We need the back cover of a small walking toy robot, 300,000 a year, for indoor play. Measure from the joint plane with the front shell (backward), the centre plane and the floor, in mm.

The front shell offers 0.95 screw pilots at ±8.2, height 12.2, for 1.2 × 5 screws with 2.3 heads, of which 3.8 should enter, and 1.3 dowel holes, 2.4 deep, at height 14.2. Arm pegs of 3 mm with 3 × 0.6 O-rings lie in the joint at height 17.8, with collars from ±9.75 outward and heads from ±8.05 inward. The chassis ends in a 2.4 thick tenon, height 7 to 19.5, reaching 13.2 back. Its keel, ±2.05 wide, reaches 10 back at height 2.1 to 4.3.

Inside, hip pins reach ±6.35, at height 10, 0.8 and 7.2 back. The main board, ±6.6 wide, stands from the joint plane to 0.8 back, and runs from height 11.6 up into the rear block. Outside, leg plates stand from ±7.95, up to height 7. Ankles swing below height 5.5, as far as 9.7 back. A rear block sits on top along a line that starts at height 21.7 and rises 3° backward, to 10.8 back; its tongue, ±5.1 wide, reaches 12.2 back at height 22.3 to 23.3.

Between the hip pins at 6.35 mm and the leg plates at 7.95 there is room for a thin wall only. The backpack's side is therefore 1.1 mm thick with its outside at 7.7. That leaves about 0.2 mm to the pins; a 1.5 mm wall would touch them. The wings beside the shoulders have room for 1.5 mm.

ABS, injection moulded, suits the volume, and the shell opens straight backward without slides. The screws sit beside the backpack, so each has a slot, 2.5 mm wide, from the back and out through the side for the head and the driver. Under the head 1.2 mm of plastic is clamped.

A ribbed socket takes the chassis's tenon with 0.1 mm on each side. The lower edge is cut away up to 10.3 mm back, clear of the ankles and the keel. The top is cut along the sloping seat, and the roof behind it holds the block's tongue down.

CAD program (build123d, mm):

```python
"""Rear shell."""

import functools
from math import radians, tan
from build123d import *

WALL = 1.5
RIB = 1
DRAFT = 1
EDGE_R = 0.4
PLAY = 0.1  # on each side of a locating face
LEAD_IN = 0.2  # chamfer of pegs and bores
FAR = 50
CHEST_X = 9.65
CHEST_TOP = 21.9
SHOULDER_HALF = [(CHEST_X, 20.6), (8.1, CHEST_TOP)]
BACK_Y = 14.4
WING_Y = 4.2
WING_BOTTOM = 8.15
WING_HALF = [(CHEST_X, WING_BOTTOM), *SHOULDER_HALF]
WING_OPEN_X = 7  # the board passes up between the wings
PACK_X, PACK_WALL = 7.7, 1.1
PACK_Z = (3.3, 24.6)
PACK_R = 1.8
SEAT_Z, SEAT_SLOPE = 21.7, 3  # the rear block sits on this plane, which rises backward
HEM_Y, HEM_Z, HEM_SLOPE = 10.3, 5.8, 3  # cut-out in which the ankles move
TENON_Z, TENON_L = (7, 19.5), 1.2
SCREW_X, SCREW_Z = 8.2, 12.2
SCREW_CLEAR = 1.4
SCREW_GRIP = 1.2
SCREW_NOTCH, NOTCH_WALL = 2.5, 0.9
DOWEL_Z, DOWEL_D, DOWEL_L = 14.2, 1.1, 1.2
COLUMN_X, COLUMN_Z = 6.9, (10.8, 15.4)
BLOCK_BACK_Y = 10.8
SHOULDER_Z = 17.8
PEG_BORE = 3.2
RING_SEAT = (3.95, 0.7)
WEB_X = 1.2
SIDES = {"left": 1, "right": -1}


def facing_front(y):
    """Sketch x and y are the robot's x and z; extrusions run forward."""
    return Plane((0, y, 0), x_dir=(1, 0, 0), z_dir=(0, -1, 0))


def facing_back(y):
    """Sketch x and y are the robot's -x and z; extrusions run backward."""
    return Plane((0, y, 0), x_dir=(-1, 0, 0), z_dir=(0, 1, 0))


def facing_side(x, y, z, side=1):
    """Sketch y is up; extrusions run outward on that side."""
    return Plane((side * x, y, z), x_dir=(0, side, 0), z_dir=(side, 0, 0))


def outline(points, inset=0.0, radius=0.0):
    with BuildSketch() as sketch:
        Polygon(*points, align=None)
        if inset:
            offset(amount=-inset, kind=Kind.INTERSECTION)
        if radius:
            fillet(sketch.vertices(), radius)
    return sketch.sketch


def symmetric(half, inset=0.0, radius=0.0):
    return outline([*half, *[(-x, y) for x, y in reversed(half)]], inset, radius)


def span(x0, x1, y0, y1):
    x0, x1 = sorted((x0, x1))
    return outline([(x0, y0), (x1, y0), (x1, y1), (x0, y1)])


def discs(d, *centres):
    with BuildSketch() as sketch:
        with Locations(*(centres or [(0, 0)])):
            Circle(d / 2)
    return sketch.sketch


def pair(x, z):
    return (x, z), (-x, z)


def stud(d, length):
    """A round peg with a lead-in, standing on the xy plane."""
    with BuildPart() as peg:
        extrude(discs(d), length)
        chamfer(peg.edges().sort_by(Axis.Z)[-1], LEAD_IN)
    return peg.part


def off_parting(part):
    """The edges that don't lie in the joint between the shells."""
    return part.edges().filter_by(lambda edge: abs(edge.center().Y) > 0.01)


def shoulder_bores():
    """Half of them lies in each shell; the friction rings sit on the inside."""
    axis = facing_side(0, 0, SHOULDER_Z)
    with BuildPart() as bores:
        extrude(axis * discs(PEG_BORE), FAR, both=True)
        extrude(axis * discs(RING_SEAT[0]), CHEST_X - WALL + RING_SEAT[1], both=True)
    return bores.part


def wing_form(inset=0.0):
    with BuildPart() as form:
        extrude(facing_back(0) * symmetric(WING_HALF, inset), WING_Y - inset, taper=DRAFT)
        if inset in (0, WALL):
            fillet(off_parting(form), EDGE_R)
    return form.part


def pack_form(inset=0.0):
    with BuildPart() as form:
        extrude(facing_back(0) * symmetric([(PACK_X, z) for z in PACK_Z], inset), BACK_Y - inset, taper=DRAFT / 2)
        fillet(off_parting(form), PACK_R - inset)
    return form.part


def seat_z(y):
    return SEAT_Z + y * tan(radians(SEAT_SLOPE))


def rear_cutaways():
    """The rear block sits in the upper one; the ankles move in the lower one."""
    with BuildPart() as cutaways:
        seat = [*[(y, seat_z(y)) for y in (-1, BLOCK_BACK_Y + PLAY)], (BLOCK_BACK_Y + PLAY, FAR), (-1, FAR)]
        hem = [(-1, -FAR), (HEM_Y, -FAR), (HEM_Y, HEM_Z), (-1, HEM_Z + (HEM_Y + 1) * tan(radians(HEM_SLOPE)))]
        for side in (seat, hem):
            extrude(Plane.YZ * outline(side), FAR, both=True)
    return cutaways.part


def screw_notch(side, grow=0.0):
    """A slot from a screw's axis out through the side."""
    with BuildSketch() as sketch:
        SlotCenterPoint((side * CHEST_X, SCREW_Z), (side * SCREW_X, SCREW_Z), SCREW_NOTCH + 2 * grow)
    return sketch.sketch


@functools.cache
def rear_form(inset=0.0):
    with BuildPart() as form:
        add([wing_form(inset), pack_form(inset * PACK_WALL / WALL)])
    return form.part


@functools.cache
def make_rear_shell():
    inside_y = BACK_Y - PACK_WALL
    with BuildPart() as fittings:
        for side in SIDES.values():
            extrude(facing_back(0) * span(side * COLUMN_X, side * CHEST_X, *COLUMN_Z), WING_Y)
            extrude(facing_back(SCREW_GRIP) * screw_notch(side, NOTCH_WALL), inside_y, taper=-DRAFT / 2)
    with BuildPart() as room:
        add(rear_form(WALL))
        extrude(facing_back(0) * span(-WING_OPEN_X, WING_OPEN_X, SHOULDER_Z, PACK_Z[1]), WING_Y - WALL, taper=DRAFT)
        add(fittings.part, mode=Mode.SUBTRACT)
    with BuildPart() as shell:
        add(rear_form())
        add([room.part, rear_cutaways()], mode=Mode.SUBTRACT)
        # socket for the chassis's tenon
        tenon = [(WEB_X + PLAY, TENON_Z[0] - PLAY), (WEB_X + PLAY, TENON_Z[1] + PLAY)]
        extrude(facing_front(inside_y) * symmetric(tenon, -RIB), TENON_L)
        extrude(facing_front(inside_y) * symmetric(tenon), TENON_L, taper=-DRAFT, mode=Mode.SUBTRACT)
        # screws, dowels and shoulders
        for side in SIDES.values():
            extrude(facing_back(SCREW_GRIP) * screw_notch(side), BACK_Y, taper=-DRAFT / 2, mode=Mode.SUBTRACT)
        extrude(facing_back(0) * discs(SCREW_CLEAR, *pair(SCREW_X, SCREW_Z)), SCREW_GRIP, mode=Mode.SUBTRACT)
        with Locations(facing_front(0)), Locations(*pair(SCREW_X, DOWEL_Z)):
            add(stud(DOWEL_D, DOWEL_L))
        add(shoulder_bores(), mode=Mode.SUBTRACT)
    return shell.part


result = make_rear_shell()
```
